In a 240 V load center, a live blade rises between two flat bus fingers of the other phases, only about 4 mm from each. This part roofs the fingers and holds them down. Each product has seven, so 70,000 a year.

Datum: the blade's centre, in the plane on which the branch breakers stand. Depths count down from that plane.

- Blade: 22 mm wide, 3 mm thick. A polycarbonate sleeve surrounds it, 25 x 7 mm inside and 28.8 x 10.8 mm outside at its rim, which lies at depth 2.
- Fingers: top faces at depth 6.5, from 6.5 to 16.4 mm above and below the centre. Each then bends up into its own blade, which leaves 23 mm above and below the centre for this part. The upper finger comes in from the left and ends 11 mm right of centre, the lower one the other way round. Beyond 12.5 mm from centre, on the side it comes from, each widens past the blade's edge.
- Side walls, rims also at depth 2: inner faces 12 mm to the right of centre above the blade, and 12 mm to the left below it.

Unplugging a three-pole breaker lifts the two fingers with about 100 N together. The part must be flame retardant and must not come off.

Two things are wanted: a closed roof between the phases, and a hold on the fingers. A 2 mm plate fills the depth between the sleeve's rim and the breakers' plane. Its 25 x 7 mm slot matches the sleeve, so the blade passes while the plate seals on the rim.

It is moulded in flame-retardant polycarbonate, the sleeve's own material, and welded on ultrasonically. The rim offers about 123 mm², so 100 N pulls on it with 0.8 MPa. Flat on flat the weld would be weak and uneven, so the plate's underside has a pointed ridge 0.5 mm high all round the slot, along the middle of the rim. It melts into the seam as the plate sinks onto the rim and the ribs onto the fingers.

Six ribs under the plate reach 6.5 mm below the breakers' plane and rest on the fingers. They also locate the cover for welding: they stand about 0.3 mm from the sleeve and about 0.5 mm from the side walls. At 1.5 mm they are thinner than the plate, which limits sink marks.

The plate is 60 mm wide and 44 mm high, so its edges stay about 1 mm clear of the bends of the neighbouring blades. At 70,000 a year an injection mould pays.

The part in FreeCAD (millimetres):

```python
"""Stab cover, drawn face down. z = 0 is the face that the branch breakers stand on, and z counts the depth below it; its ribs locate it and hold the fingers down."""

import math

import FreeCAD as App
import Part
from FreeCAD import Vector

T = 1.5
FRONT_T = T
FACE = -82
BAY = -FACE - FRONT_T - T
BRANCH_DEPTH = 60.3  # base to shoulder of a 1 in plug-in breaker
SEAT = BAY - BRANCH_DEPTH - 0.2  # the branch breakers stand at this height, and the dead front holds them down
SHEET_T = 1
BAR_T = 3
WALL = 2.5
TONGUE = SHEET_T + BAR_T
DECK = TONGUE + 2 * WALL
BAR_TOP = DECK + BAR_T
DRAFT = 0.6
JOINT = 0.2
COVER_SIZE, THIN = (60, 44), 2  # a cover is welded on the walls round each rear stab and roofs the fingers beside it
CHIMNEY = (25, 7)
CELL_X = 13
RIDGE_H, RIDGE_ANGLE = 0.5, 60  # it melts into the weld on the sleeve's rim


def rectangle(x, y, w, l, z):
    x0, x1, y0, y1 = x - w / 2, x + w / 2, y - l / 2, y + l / 2
    return Part.makePolygon([Vector(x0, y0, z), Vector(x1, y0, z), Vector(x1, y1, z), Vector(x0, y1, z), Vector(x0, y0, z)])


def slot(length, width, height):
    r = width / 2
    c = length / 2 - r
    wire = Part.Wire([
        Part.LineSegment(Vector(-c, -r, 0), Vector(c, -r, 0)).toShape(),
        Part.Arc(Vector(c, -r, 0), Vector(c + r, 0, 0), Vector(c, r, 0)).toShape(),
        Part.LineSegment(Vector(c, r, 0), Vector(-c, r, 0)).toShape(),
        Part.Arc(Vector(-c, r, 0), Vector(-c - r, 0, 0), Vector(-c, -r, 0)).toShape(),
    ])
    return Part.Face(wire).extrude(Vector(0, 0, height))


def block(x, y, w, l, start, end, draft=DRAFT):
    """A moulded wall or opening that narrows from its start to its end."""
    inset = 2 * abs(end - start) * math.tan(math.radians(draft))
    return Part.makeLoft([rectangle(x, y, w, l, start), rectangle(x, y, w - inset, l - inset, end)], True, True)


def ridge(length, width, z):
    """A pointed ridge along a slot's outline, in two straights and two half rounds."""
    r = width / 2
    c = length / 2 - r
    half = RIDGE_H * math.tan(math.radians(RIDGE_ANGLE / 2))
    pieces = []
    for s in (-1, 1):
        x, y = s * c, -s * r
        section = Part.Face(Part.makePolygon([Vector(x, y - half, z), Vector(x, y + half, z), Vector(x, y, z + RIDGE_H), Vector(x, y - half, z)]))
        pieces.append(section.extrude(Vector(-2 * x, 0, 0)))
        pieces.append(section.revolve(Vector(x, 0, 0), Vector(0, 0, 1), 180))
    return pieces


cover = Part.makeBox(*COVER_SIZE, THIN, Vector(-COVER_SIZE[0] / 2, -COVER_SIZE[1] / 2, 0))
cover = cover.makeFillet(3, [e for e in cover.Edges if e.BoundBox.ZLength > THIN / 2])
cover = cover.cut(slot(*CHIMNEY, THIN))
ribs = []
for s in (-1, 1):
    for x in (-1, 0, 1):
        ribs.append(block(x * (CELL_X - THIN - JOINT), s * (CHIMNEY[1] / 2 + THIN + JOINT + 4), 1.5, 8, THIN, SEAT - BAR_TOP))
seam = ridge(CHIMNEY[0] + THIN, CHIMNEY[1] + THIN, THIN)  # along the middle of the sleeve's wall
cover = cover.multiFuse(ribs + seam).removeSplitter()

result = cover
Part.show(result)
```
